- Centres a reducer on the fork arm of a robot's wrist and closes the hole from outside. The reducer's own screws carry all torque.
- Datum: the fork arm's outer face. The arm is 15 mm thick there, with a 70 mm bore.
- Behind it the reducer has a matching 70 mm recess, 6 mm deep.
- Four M5 threads in the arm, on a 94 mm circle.
- The reducer's screw heads leave a free circle of 122 mm; the rim outside them stands about 13 mm high toward the arm's tip and root, and runs out to nothing at the arm's two sides.
- An M6 socket screw on the centre line, with a 10 mm head, must be put in through this part later; a standard M16 screw cap then shuts the way.
- Wiped daily in a cleanroom.
- 200 a year.

One plug through both bores does the centring. It is 69.96 mm wide and reaches 20 mm in: through the 15 mm arm and 5 mm into the reducer's recess, where 1 mm stays free so that the flange seats first.

With no torque to carry, 6061-T6 is enough. Plug and flange are turned in one piece, and the holes are drilled afterwards.

The flange is 112 mm wide, which leaves 5 mm to the reducer's screw heads, and 8 mm thick, so it stays 5 mm below the rim's high parts; at the arm's two sides, where the rim runs out, its edge stands free. Four 5.5 mm holes take the screws.

An M16 thread runs right through the centre. Its core of about 14 mm lets the 10 mm screw head pass and then takes the cap. A shallow 2 mm dish round it sinks the cap's head a little.

CAD program (build123d, mm):

```python
"""Centring cap."""

import math
from typing import NamedTuple
from build123d import *

PLAY, WIDE_PLAY = 0.04, 0.15  # off a pilot's diameter: to 100, and above
LEAD = 0.5  # lead-in chamfer
PITCH = {3: 0.5, 4: 0.7, 5: 0.8, 6: 1, 8: 1.25, 10: 1.5, 12: 1.75, 16: 2, 20: 2.5}
CLEAR = {3: 3.4, 4: 4.5, 5: 5.5, 6: 6.6, 8: 9, 10: 11, 12: 13.5, 16: 17.5, 20: 22}


def pilot(d):
    return d - (PLAY if d <= 100 else WIDE_PLAY)


def ring(circle, count, start=0.0):
    """Even places on a bolt circle."""
    return tuple(polar(circle / 2, start + 360 * k / count) for k in range(count))


def polar(radius, angle):
    return radius * math.cos(math.radians(angle)), radius * math.sin(math.radians(angle))


FAR_Y = 125
FAR_SEAT = 140
CAP_D, CAP_PILOT, CAP_T, CAP_SPOTS = 112, 70, 8, ring(94, 4, 45)


def up(z, x=0, y=0):
    return Plane((x, y, z), (1, 0, 0), (0, 0, 1))


class Cut(NamedTuple):
    """face: a ring from inner to d, cleared to depth above the plane; flat: the same for a rectangle d; back: a ring under a wall;
    seat: a bore with a lead-in, from a hole of inner; bore: the same without a lead-in; pocket: without a fit; drill, sink (flat bottom), cone (countersink), ream, tap: holes;
    slot: d is its length and width. A hole's mouth is the diameter of its countersink."""
    kind: str
    plane: Plane
    d: float | tuple
    depth: float
    spots: list = [(0, 0)]
    inner: float = 0
    through: bool = False
    fine: float = 0  # the pitch of a fine thread
    mouth: float = 0

    @property
    def pitch(self):
        return self.fine or PITCH[self.d]

    @property
    def tap_room(self):
        """How much deeper than its thread a blind hole is drilled."""
        return 2.5 * self.pitch


def tap(plane, size, depth, spots=[(0, 0)], through=False, fine=0):
    return Cut("tap", plane, size, depth, spots, through=through, fine=fine)


def drill(plane, d, depth, spots=[(0, 0)]):
    return Cut("drill", plane, d, depth, spots, through=True)


def revolved(points):
    """A solid about z from an outline of (radius, z)."""
    return Solid.revolve(Face(Wire.make_polygon([(r, 0, z) for r, z in points])), 360, Axis.Z)


def cutter(cut):
    """The room that one spot of a cut takes out."""
    if cut.kind == "flat":
        return Solid.make_box(*cut.d, cut.depth, Plane((-cut.d[0] / 2, -cut.d[1] / 2, 0)))
    if cut.kind == "slot":
        with BuildPart() as slot:
            with BuildSketch(Plane.XY.offset(1)):
                SlotOverall(*cut.d)
            extrude(amount=-cut.depth - 1)
        return slot.part.solid()
    r, low = cut.d / 2, -cut.depth
    if cut.kind in ("face", "back"):
        return revolved([(cut.inner / 2, 0), (r, 0), (r, cut.depth), (cut.inner / 2, cut.depth)])
    if cut.kind == "seat":
        return revolved([(0, low), (r, low), (r, -LEAD), (r + 2 * LEAD, LEAD), (0, LEAD)])
    if cut.kind == "cone":
        return revolved([(0, -r), (r + LEAD, LEAD), (0, LEAD)])
    if cut.kind == "tap" and not cut.through:
        core, end = r - cut.pitch / 2, low - cut.tap_room
        return revolved([(0, end), (core, end), (core, low), (r, low), (r, 1), (0, 1)])
    if cut.mouth:
        return revolved([(0, low), (r, low), (r, r - cut.mouth / 2), (cut.mouth / 2 + 1, 1), (0, 1)])
    return revolved([(0, low), (r, low), (r, 1), (0, 1)])


def places(cut, lift=0.0):
    return [cut.plane.location * Pos(x, y, lift) for x, y in cut.spots]


def machine(cuts):
    """Takes the machined features out of the part that is being built."""
    rooms = []
    for cut in cuts.values():
        room = cutter(cut)
        rooms += [room.moved(place) for place in places(cut)]
    add(rooms, mode=Mode.SUBTRACT)


def turn(points, plane=Plane.XY, mode=Mode.ADD, rounds={}):
    """Revolves an outline of (radius, z) about the plane's z; rounds gives radii at numbered corners."""
    section = Plane(plane.origin, plane.x_dir, -plane.y_dir)
    revolve(section * outline(points, rounds), Axis(plane.origin, plane.z_dir), mode=mode)


def outline(points, rounds={}):
    with BuildSketch() as sketch:
        Polygon(*points, align=None)
        for k, radius in rounds.items():
            fillet(sketch.vertices().sort_by_distance(points[k])[0], radius)
    return sketch.sketch


def eased(points, size=LEAD):
    """The outline with a chamfer on each outside square corner."""
    way = math.copysign(1, sum(a[0] * b[1] - b[0] * a[1] for a, b in zip(points, points[1:] + points[:1])))
    out = []
    for a, p, b in zip(points[-1:] + points, points, points[1:] + points[:1]):
        u, v = Vector(a) - Vector(p), Vector(b) - Vector(p)
        if p[0] and abs(u.dot(v)) < 1e-6 and way * v.cross(u).Z > 0 and min(u.length, v.length) > 2.2 * size:
            out += [tuple(Vector(p) + w.normalized() * size)[:2] for w in (u, v)]
        else:
            out.append(p)
    return out


CAP_REACH = FAR_SEAT - FAR_Y + 5
CENTRING_CAP = eased([(0, CAP_T - 2), (34, CAP_T - 2), (36, CAP_T), (CAP_D / 2, CAP_T), (CAP_D / 2, 0), (pilot(CAP_PILOT) / 2, 0), (pilot(CAP_PILOT) / 2, -CAP_REACH), (0, -CAP_REACH)])
CENTRING_CAP_CUTS = {"holes": drill(up(CAP_T), CLEAR[5], CAP_T + 1, CAP_SPOTS), "access hole": tap(up(CAP_T - 2), 16, CAP_T + CAP_REACH, through=True)}
profile = CENTRING_CAP
cuts = CENTRING_CAP_CUTS

with BuildPart() as piece:
    turn(profile)
    if cuts:
        machine(cuts)

result = piece.part
```
